This is the hub of an outer-rotor motor: it joins magnets, bearings and the first sun gear. It reverses constantly, so inertia counts. Peak torque 4.63 N m, 1,680 rpm, 0 to 90 °C.

Datum: the axis; z = 0 at the rear end.
- Tube bearing, 14 outside, z 0 to 4.5, bonded inside.
- Code disc, 16 bore, 29.5 outside, z 0 to 1.4.
- Ball bearing, 30 bore, 37 outside, inner ring z 1.8 to 5.8.
- Sun gear: a hexagon 11 across flats, z 4.8 to 7.8, then a 12.01 shank. A shim 14 across rests at z 11.9.
- Steel ring, 75 bore, 77.6 outside, from z 9.5 upward.
- 42 magnets, 4.4 wide and 2 thick, from z 13 upward inside that ring, evenly spaced.
- Fixed parts: a plate below reaches z 6.0; coils between radius 27 and 34 come down to z 10.5.

1,000 a year.

Every seat has to run true to the others, so I turn them from one bar of 7075, which is light and strong enough for thin sections.

The web is 2 thick, from z 7 to 9, with 1.5 to the coils. Six windows leave spokes 5 wide and take out weight. The rim carries the steel ring on a 75.1 seat, a shrink fit of 0.1. Aluminium inside steel grips harder as it warms.

The magnets stand on the rim at z 13. Forty-two slots, 4.5 wide, leave teeth 1.5 high between them, which space the magnets without a jig.

The bearing's journal is 30.01, with a shoulder 32 across that touches the inner ring only. The sun's shank is pressed into an 11.98 bore. A broached hexagon below it carries the torque, so the press fit only has to centre. The tube bearing's seat is 14.02, with room for the bond.

The part in build123d (millimetres):

```python
"""Rotor disc."""

from math import cos, radians, sin
from build123d import *

SEAM = 0.3  # chamfer at the outside seams
LEAD = 0.4  # lead-in of seats and spigots
PRESS = 0.03  # interference of a pressed seat, on the diameter
RING_FIT = 0.01  # a bearing's pressed ring is so much tight, its sliding ring so much loose
SHRINK = 0.1  # interference of the large seats between steel and aluminium, which must hold when hot
BOND = 0.04  # room for retaining compound, on the diameter
BODY_R = 45
LOWER_BEARING = (30, 37, 4)
TUBE_BEARING = (9, 14, 4.5)  # 679-2RS, in the rotor's nose: its seals keep the grease that runs down the tube off the driver
Z_LOWER_BEARING, Z_UPPER_BEARING = 12.8, 23.2
SHIM = 0.3
SHANK_D = 12
DRIVE_AF = 11
DRIVE_L = 3
DRIVE_SOCKET_D = 11.9
DRIVE_PILOT = 10.8
Z_SUN_1 = 15.8
POLES = 42
STATOR_D = 70
STACK = 14
Z_STACK = 24
AIR_GAP = 0.5
MAGNET_T = 2
COMB_H, COMB_SLOT = 1.5, 4.5  # teeth on the disc's rim space the magnets
YOKE_D, YOKE_H = 77.6, 17.5
YOKE_BORE = STATOR_D + 2 * (AIR_GAP + MAGNET_T)
Z_YOKE = Z_STACK + STACK - YOKE_H
Z_DISC, DISC_T, DISC_RELIEF, DISC_RIM_BORE, DISC_BOSS_D, ROTOR_SHOULDER_D = 18, 2, 0.25, 72, 17, 32
SPOKES, SPOKE_W, SPOKE_FROM, SPOKE_TO, SPOKE_CORNER = 6, 5, 20, 33, 3.2
Z_BOARD = 8.1
BOARD_T = 1.6
Z_PLATE = Z_BOARD + BOARD_T
CODE_DISC = (16, 29.5, 1.4)
CHIP_H = 0.9
READ_GAP = 0.4
Z_ROTOR = Z_PLATE + CHIP_H + READ_GAP


def polar(r, angle):
    return r * cos(radians(angle)), r * sin(radians(angle))


def half_section(*corners):
    """The (r, z) outline of a turned piece; a third number is the chamfer at that corner."""
    points = []
    for k, (r, z, *size) in enumerate(corners):
        for other in (corners[k - 1], corners[(k + 1) % len(corners)]) if size else ():
            way = Vector(other[0] - r, other[1] - z).normalized() * size[0]
            points.append((r + way.X, z + way.Y))
        if not size:
            points.append((r, z))
    return points


def section_face(points):
    with BuildSketch(Plane.XZ) as section:
        Polygon(*points, align=None)
    return section.sketch


CODE_SEAT_R = (CODE_DISC[0] - BOND) / 2
DISC_SHOULDER = Z_LOWER_BEARING + LOWER_BEARING[2] - Z_ROTOR
DISC_UNDER, DISC_BOSS, DISC_FLANGE, DISC_RIM = [z - Z_ROTOR for z in (Z_DISC, Z_UPPER_BEARING - SHIM, Z_YOKE, Z_STACK)]
DISC_TOP, DISC_H = DISC_UNDER + DISC_T, DISC_RIM + COMB_H
JOURNAL_R, DISC_SEAT_R, NOSE_SEAT_R = (LOWER_BEARING[0] + RING_FIT) / 2, (SHANK_D + RING_FIT - PRESS) / 2, (TUBE_BEARING[1] + BOND / 2) / 2
DISC_SOCKET, NOSE_SEAT = Z_SUN_1 + DRIVE_L - SHIM - Z_ROTOR, TUBE_BEARING[2]
DISC_SECTION = half_section(
    (NOSE_SEAT_R, 0, SEAM), (CODE_SEAT_R, 0, 0.2), (CODE_SEAT_R, CODE_DISC[2]), (JOURNAL_R, CODE_DISC[2], LEAD), (JOURNAL_R, DISC_SHOULDER),
    (ROTOR_SHOULDER_D / 2, DISC_SHOULDER), (ROTOR_SHOULDER_D / 2 + DISC_RELIEF, DISC_SHOULDER + DISC_RELIEF), (LOWER_BEARING[1] / 2, DISC_SHOULDER + DISC_RELIEF),
    (LOWER_BEARING[1] / 2 + 1, DISC_UNDER), (YOKE_D / 2, DISC_UNDER, LEAD), (YOKE_D / 2, DISC_FLANGE),
    ((YOKE_BORE + SHRINK) / 2, DISC_FLANGE), ((YOKE_BORE + SHRINK) / 2, DISC_H, SEAM), (DISC_RIM_BORE / 2, DISC_H), (DISC_RIM_BORE / 2, DISC_BOSS),
    (DISC_SEAT_R, DISC_BOSS, SEAM), (DISC_SEAT_R, DISC_SOCKET), (DRIVE_PILOT / 2, DISC_SOCKET), (DRIVE_PILOT / 2, NOSE_SEAT + DISC_RELIEF),
    (NOSE_SEAT_R - 0.8, NOSE_SEAT + DISC_RELIEF), (NOSE_SEAT_R - 0.8, NOSE_SEAT), (NOSE_SEAT_R, NOSE_SEAT))


def spoke_window():
    """One window between two spokes, about +x."""
    with BuildSketch() as window:
        Polygon((0, 0), polar(BODY_R, -180 / SPOKES), polar(BODY_R, 180 / SPOKES), align=None)
        Circle(SPOKE_TO, mode=Mode.INTERSECT)
        Circle(SPOKE_FROM, mode=Mode.SUBTRACT)
        for side in (1, -1):
            Rectangle(2 * BODY_R, SPOKE_W, rotation=side * 180 / SPOKES, mode=Mode.SUBTRACT)
        fillet(window.vertices(), SPOKE_CORNER)
    return window.sketch


def drive_socket():
    with BuildSketch() as socket:
        RegularPolygon(DRIVE_AF / 2, 6, major_radius=False)
        Circle(DRIVE_SOCKET_D / 2, mode=Mode.INTERSECT)
    return socket.sketch


with BuildPart() as disc:
    revolve(section_face(DISC_SECTION), Axis.Z)
    with BuildSketch(Plane.XY.offset(DISC_TOP)):
        Circle(DISC_RIM_BORE / 2)
        Circle(DISC_BOSS_D / 2, mode=Mode.SUBTRACT)
    extrude(amount=DISC_H, mode=Mode.SUBTRACT)
    with BuildSketch(Plane.XY.offset(DISC_RIM)):
        with PolarLocations(YOKE_BORE / 2, POLES):
            Rectangle(2 * MAGNET_T, COMB_SLOT)
    extrude(amount=COMB_H, mode=Mode.SUBTRACT)
    with BuildSketch():
        add(drive_socket())
        with PolarLocations(0, SPOKES):
            add(spoke_window())
    extrude(amount=DISC_H, mode=Mode.SUBTRACT)

result = disc.part
```
